Design the rounded rump that closes the lower rear of a dog-shaped robot. It should read as one soft curve, with no edge at shin height, since people will bump into it with up to 60 N.

The robot's back ends in a vertical face. An angle is glued along that face, 528 mm long, with a 3 mm wide top edge 272 mm above the floor; the rump's upper end rests there and meets the face. The middle 299 mm of the face is a hatch that lifts out upward; the angle is glued only to the fixed strips on both sides of it, and the rump must leave the hatch free too. At each side a flat 3 mm plate will be cut to follow whatever section you choose; the plates' inner faces are 528 mm apart.

Stay within 125 mm of the back's face and at least 70 mm above the floor. The underside can stay open. It is an indoor robot and we make one a year.

A curve in one direction only is enough here, because flat plates close the sides. That allows 3 mm ABS sheet, laser cut as a plain rectangle and bent hot round a form. A doubly curved rump would need a mould for one piece.

The section is a half round of 95 mm outer radius. Its inner face lies at 272 mm, on the angle's edge, and its underside is 85 mm off the floor. It stands out 100 mm from the back. A flat of 5 mm at the top reaches the back's face and gives the glue a straight seat on the angle; the flat below is 15 mm. The glue goes on the angle's edge only and stays off the back's face, so that the hatch still lifts out.

The flat blank is 528 mm by π × 93.5 + 20 = 314 mm. Glued to the plates along both curved edges and to the angle along the top, the arch keeps its shape when bumped. Only the lower edge is free.

CAD program (FreeCAD, mm):

```python
"""Rump. z is the height above the floor; y runs rearward from the robot's front, and the back's face lies at y = BODY_LENGTH."""

import FreeCAD as App
import Part
from FreeCAD import Vector

SKIN = 3  # ABS sheet of all flat and bent panels
BODY_HALF = 270
BODY_LENGTH = 730
RUMP_Y, RUMP_Z, RUMP_R = 735, 180, 95
RUMP_UNDER = 15  # flat of the rump's underside

half = BODY_HALF - 2 * SKIN
inner_r = RUMP_R - SKIN

underside = Part.makePolygon([
    Vector(-half, RUMP_Y, RUMP_Z - inner_r),
    Vector(-half, RUMP_Y - RUMP_UNDER, RUMP_Z - inner_r),
    Vector(-half, RUMP_Y - RUMP_UNDER, RUMP_Z - RUMP_R),
    Vector(-half, RUMP_Y, RUMP_Z - RUMP_R),
])
outer = Part.Arc(
    Vector(-half, RUMP_Y, RUMP_Z - RUMP_R),
    Vector(-half, RUMP_Y + RUMP_R, RUMP_Z),
    Vector(-half, RUMP_Y, RUMP_Z + RUMP_R),
).toShape()
top = Part.makePolygon([
    Vector(-half, RUMP_Y, RUMP_Z + RUMP_R),
    Vector(-half, BODY_LENGTH, RUMP_Z + RUMP_R),
    Vector(-half, BODY_LENGTH, RUMP_Z + inner_r),
    Vector(-half, RUMP_Y, RUMP_Z + inner_r),
])
inner = Part.Arc(
    Vector(-half, RUMP_Y, RUMP_Z + inner_r),
    Vector(-half, RUMP_Y + inner_r, RUMP_Z),
    Vector(-half, RUMP_Y, RUMP_Z - inner_r),
).toShape()

profile = Part.Wire(underside.Edges + [outer] + top.Edges + [inner])
rump = Part.Face(profile).extrude(Vector(2 * half, 0, 0))

result = rump
Part.show(result)
```
